This is the upper left member of the welded steel frame of a small self-driving cart. It carries the deck's edge, one side of a weighing rack and the top of a side cover. Lengths count from its panel end, heights from the deck's underside, widths from the frame's outer face.

- Three posts, 25.4 mm square, stand under it, centred at 12.7, 558.3 and 652.7. Their tops lie 25.4 below the deck.
- A 25.4 mm cross beam butts against its inner side at 12.7.
- Two seats on its inner side, at 165 and 667, each bring down 390 N, 25.4 mm inboard of the posts' centres.
- Six M4 cover screws enter from outside, 10 below the deck, at 12.7 and every 128 mm after.
- Three M3 deck screws enter from above at 45, 209 and 471, 12.7 from the outer face.
- Nobody can reach behind the screws.
- Room: 673 long, 29 wide.
- 30 a year, used indoors.

The posts and the cross beam are 25.4 mm square, so the rail is the same tube in S235 with a 2 mm wall, sawn to 671 mm. All joints are then plain butt welds, and 2 mm of the room's length stays free.

The seat at 165 loads the 546 mm span between the first two posts: 390 N gives 43 N m, about 35 MPa even beside the deck screw's hole at 209. The other seat lies almost over the last post.

A 2 mm wall is thin for threads, and a nut can't be held from behind, so every screw gets a rivet nut. Its hole goes through one wall only: 6 mm for M4, 5 mm for M3. Each hole is countersunk, so that the nut's head lies flush and the cover and deck rest on the tube. The holes are drilled after welding; drilled before, they would move with the frame's distortion.

The model, in build123d:

```python
"""Left top rail. y = 0 is its panel end; x = 0 and z = 0 are the tube's middle, 12.7 from the outer face, which looks to -x, and 12.7 below the deck.
The constants for the deck, seams, posts and screw rows are places on the cart, with heights from the floor."""

from collections import namedtuple
from build123d import *

SIDES = (-1, 1)
UP = (0, 0, 1)
DOWN = (0, 0, -1)
FORE = (0, 1, 0)
RIGHT = (1, 0, 0)
RIVET_NUT = {3: (5, 6, 8), 4: (6, 7, 9)}  # hole, countersunk head, length as set
DECK_T = 3.04
DECK_Z = 315
SEAM_Y = -305
TAIL_SEAM_Y = 368
TUBE = 25.4
TUBE_WALL = 2
TUBE_R = 3
FRAME_TOP = DECK_Z - DECK_T
TOP_Z = FRAME_TOP - TUBE / 2
POST_Y = SEAM_Y + TUBE / 2
TOP_RAIL_END = TAIL_SEAM_Y - 2
SKIN_PITCH = 128
SKIN_ROW_Z = 302
SKIN_ROW_Y = [POST_Y + k * SKIN_PITCH for k in range(6)]
DECK_ROW_Y = (-260, -96, 166)
Drilled = namedtuple("Drilled", "at along d depth tapped sunk", defaults=(False, 0))


def at(point, z=UP, x=None):
    """The place at a point whose z axis points along z."""
    return Plane(origin=point, x_dir=x or (FORE if abs(z[0]) > 0.9 else RIGHT), z_dir=z).location


def rod(d, start, along, length, mode=Mode.ADD):
    with Locations(at(start, along)):
        Cylinder(d / 2, length, align=(Align.CENTER, Align.CENTER, Align.MIN), mode=mode)


def drill(holes):
    """Tapped holes are drawn at their major diameter."""
    for hole in holes:
        with Locations(at(hole.at, tuple(-a for a in hole.along))):
            if hole.sunk:
                CounterSinkHole(hole.d / 2, hole.sunk / 2, hole.depth, counter_sink_angle=90)
            else:
                rod(hole.d, (0, 0, 0), DOWN, hole.depth, Mode.SUBTRACT)


def tube_section(plane):
    with BuildSketch(plane) as sketch:
        RectangleRounded(TUBE, TUBE, TUBE_R)
        RectangleRounded(TUBE - 2 * TUBE_WALL, TUBE - 2 * TUBE_WALL, TUBE_R - TUBE_WALL, mode=Mode.SUBTRACT)
    return sketch.sketch


def nut_seat(point, along, d):
    """For a rivet nut, through one wall."""
    return Drilled(point, along, RIVET_NUT[d][0], 2 * TUBE_WALL, sunk=RIVET_NUT[d][1])


def side_of_tube(y, z, d, side=1):
    return nut_seat((side * TUBE / 2, y, z), (-side, 0, 0), d)


def top_of_tube(x, y, d):
    return nut_seat((x, y, TUBE / 2), DOWN, d)


TOP_RAIL_L = TOP_RAIL_END - SEAM_Y
TOP_RAIL_HOLES = {s: [side_of_tube(y - SEAM_Y, SKIN_ROW_Z - TOP_Z, 4, s) for y in SKIN_ROW_Y] + [top_of_tube(0, y - SEAM_Y, 3) for y in DECK_ROW_Y] for s in SIDES}


def make_right_top_rail():
    with BuildPart() as part:
        extrude(tube_section(Plane.XZ), TOP_RAIL_L, dir=FORE)
        drill(TOP_RAIL_HOLES[1])
    return part.part


with BuildPart() as part:
    add(mirror(make_right_top_rail(), Plane.YZ, mode=Mode.PRIVATE))

result = part.part
```
